Design the right-hand cheek of a belt-track unit for a panel-washing robot; a mirror-image cheek closes the other side. Datum: y forward from the machine's middle, z up from the glass, x outward from the cheek's inner face.

- Drive bearing housing: 48 mm spigot at y -88, z 55, four M5 in a square on a 63 mm circle.
- Idler axle: 20 mm collar at y 128, z 55, sliding ±4 mm in y. Its carrier is held by M5 screws from outside at (108, 34) and (148, 76).
- Centre beam: M5 at y 20, z 45 and 65.
- Road-wheel pins: M6 at y -18 and 58, z 35.2.
- Frame rails: undersides at z 118.5, M5 slots at y ±128 and ±148.
- Skirts: inner faces at y ±173.5, M5 screws from outside at x 18, z 59. Leave 1 mm for shims, and 4 mm more at the rear for a bar.

It carries 90 N of weight and 8.6 N m of motor torque. Stay 15 mm off the glass. 400 a year.

One plate can hold every axle in line and also tie the track to rails and skirts. I cut it from 3 mm 5052 sheet, so all the bores come from one laser programme, and fold the fixings out of the same piece. The mirror-image cheek uses the same blank folded the other way.

Two 36 mm wide tabs fold outward under the rails, away from the belt, each with two 5.5 mm holes 21 mm out, where a key can reach. Two 20 mm high feet meet the skirts at y 172.5 and -168.5; the difference makes room for the rear bar.

The housing's spigot sits in a 48.2 mm hole. Motor torque puts 8.6 / (4 x 0.0315) = 68 N on each flange screw. The idler has a slot 22 mm high with 8 mm of travel. For the idler's carrier and the skirts, 6.4 mm holes take pressed-in nuts. The lower edge is at z 22, and two 54 x 38 mm windows open the web.

The part in CadQuery (millimetres):

```python
"""Side plate. A cross member of the frame and the right-hand cheek of a track unit. Origin on its inner face."""

import cadquery as cq
from math import pi, sqrt

SKIN, PLATE = 1.5, 3  # the two sheet thicknesses
PLATE_R = 4  # inside bend radius of the plate
CLEAR = {3: 3.4, 4: 4.5, 5: 5.5, 6: 6.6, 8: 9}  # ISO 273 medium
CLINCH_HOLE = {4: 5.4, 5: 6.4, 6: 8.7}
DEPTH = 350
SKIRT_Z, DECK_Z = 50, 140
UNDER_DECK = DECK_Z - SKIN
SKIRT_SCREW_U = 60
SKIRT_SCREW_Z = 59
SKIRT_PLAY = 1
RAIL_H = 20
RAIL_Y = 138
UNDER_RAIL = UNDER_DECK - RAIL_H
SLOT_YS = (RAIL_Y - RAIL_H / 2, RAIL_Y + RAIL_H / 2)
SENSOR_BAR = (15, 4)
FLANGE_PCD = 63
SPIGOT_D = 48
COLLAR_D = 20
TRACK_Y = 20  # the track's middle, forward of the machine's
AXLE_Y = 108
AXLE_Z = 55
HTD8 = (8, 0.686, 2.45, 3.38, 0.15)  # HTD 8M: pitch, pitch line offset, tooth radius and height, groove play
TRACK_TEETH = 36
SIDE_U = 42  # inner face of a side plate from the track's middle
SIDE_Z, SIDE_Y, TAB_L, TAB_W, FOOT_H, TAB_SCREW_U = 22, 156, 30, 36, 20, 63
SIDE_REAR, SIDE_FRONT = (30, 50), (22, 34)  # the plate's end beyond each axle, at its lower edge and at the skirt's
SIDE_WINDOW_AT, SIDE_WINDOW = (43, 69), (54, 38)
ROAD_Y = 38
ROAD_D = 44
TENSION_TRAVEL = 4
TENSION_BOLT = (20, 21)  # from the axle, on the diagonal where a key has room
PULLEY_R = TRACK_TEETH * HTD8[0] / pi / 2 - HTD8[1]
ROAD_Z = AXLE_Z - PULLEY_R + HTD8[3] + ROAD_D / 2


def flange(plane, t, r, height, width):
    """A flange that leaves a sheet at x = 0 and stands up to the height."""
    outer, k = r + t, sqrt(0.5)
    return (
        cq.Workplane(plane)
        .moveTo(0, t)
        .threePointArc((r * k, outer - r * k), (r, outer))
        .lineTo(r, height)
        .lineTo(outer, height)
        .lineTo(outer, outer)
        .threePointArc((outer * k, outer - outer * k), (0, 0))
        .close()
        .extrude(width / 2, both=True)
    )


def square_pattern(pcd):
    return [(a * pcd / sqrt(8), b * pcd / sqrt(8)) for a in (-1, 1) for b in (-1, 1)]


DRIVE_AXIS, IDLER_AXIS = ((TRACK_Y + k * AXLE_Y, AXLE_Z) for k in (-1, 1))
ROAD_AXES = [(TRACK_Y + k * ROAD_Y, ROAD_Z) for k in (-1, 1)]
BEAM_SCREWS = [(TRACK_Y, AXLE_Z + k * RAIL_H / 2) for k in (-1, 1)]
TENSION_BOLTS = [(IDLER_AXIS[0] + k * TENSION_BOLT[0], AXLE_Z + k * TENSION_BOLT[1]) for k in (-1, 1)]
FOOT_Y = {1: DEPTH / 2 - SKIN - SKIRT_PLAY, -1: DEPTH / 2 - SKIN - SKIRT_PLAY - SENSOR_BAR[1]}  # front and rear

bend = PLATE_R + PLATE
top, tab = UNDER_RAIL - bend, SIDE_Y - TAB_W


def plate_end(side, low, high):
    """One end of the plate's outline, as (y, z) or (y, z, corner radius)."""
    axle, foot = AXLE_Y + side * TRACK_Y, FOOT_Y[side] - bend
    points = [
        (axle + low, SIDE_Z, 10),
        (axle + high, SKIRT_Z, 4),
        (foot, SKIRT_Z),
        (foot, SKIRT_Z + FOOT_H),
        (SIDE_Y, SKIRT_Z + FOOT_H, 4),
        (SIDE_Y, top),
        (tab, top),
        (tab, top - 14, 6),
    ]
    return [(side * y, *rest) for y, *rest in points[::side]]


corners = plate_end(1, *SIDE_FRONT) + plate_end(-1, *SIDE_REAR)
plate = cq.Workplane("YZ").polyline([corner[:2] for corner in corners]).close().extrude(PLATE)
for y, z, *radius in corners:
    if radius:
        corner = cq.selectors.NearestToPointSelector((PLATE / 2, y, z))
        plate = plate.edges("|X").edges(corner).fillet(radius[0])

holes = (
    cq.Workplane("YZ")
    .pushPoints([DRIVE_AXIS])
    .circle(SPIGOT_D / 2 + 0.1)
    .pushPoints([(DRIVE_AXIS[0] + y, DRIVE_AXIS[1] + z) for y, z in square_pattern(FLANGE_PCD)])
    .circle(CLEAR[5] / 2)
    .pushPoints([IDLER_AXIS])
    .slot2D(2 * TENSION_TRAVEL + COLLAR_D + 2, COLLAR_D + 2)
    .pushPoints(BEAM_SCREWS)
    .circle(CLEAR[5] / 2)
    .pushPoints(TENSION_BOLTS)
    .circle(CLINCH_HOLE[5] / 2)
    .pushPoints(ROAD_AXES)
    .circle(CLEAR[6] / 2)
    .extrude(PLATE)
)
windows = (
    cq.Workplane("YZ")
    .pushPoints([(TRACK_Y + side * SIDE_WINDOW_AT[0], SIDE_WINDOW_AT[1]) for side in (-1, 1)])
    .rect(*SIDE_WINDOW)
    .extrude(PLATE)
    .edges("|X")
    .fillet(8)
)
plate = plate.cut(holes).cut(windows)

for side in (-1, 1):
    rail_tab = cq.Plane(origin=(0, side * RAIL_Y, top), xDir=(0, 0, 1), normal=(0, 1, 0))
    foot = cq.Plane(
        origin=(0, side * (FOOT_Y[side] - bend), SKIRT_Z + FOOT_H / 2),
        xDir=(0, side, 0),
        normal=(0, 0, -side),
    )
    plate = plate.union(flange(rail_tab, PLATE, PLATE_R, TAB_L, TAB_W))
    plate = plate.union(flange(foot, PLATE, PLATE_R, TAB_L, FOOT_H))

tab_holes = (
    cq.Workplane("XY", origin=(0, 0, UNDER_RAIL))
    .pushPoints([(TAB_SCREW_U - SIDE_U, side * y) for side in (-1, 1) for y in SLOT_YS])
    .circle(CLEAR[5] / 2)
    .extrude(-bend)
)
skirt_holes = (
    cq.Workplane("XZ", origin=(SKIRT_SCREW_U - SIDE_U, 0, SKIRT_SCREW_Z))
    .circle(CLINCH_HOLE[5] / 2)
    .extrude(DEPTH / 2, both=True)
)
plate = plate.cut(tab_holes).cut(skirt_holes)

result = plate
```
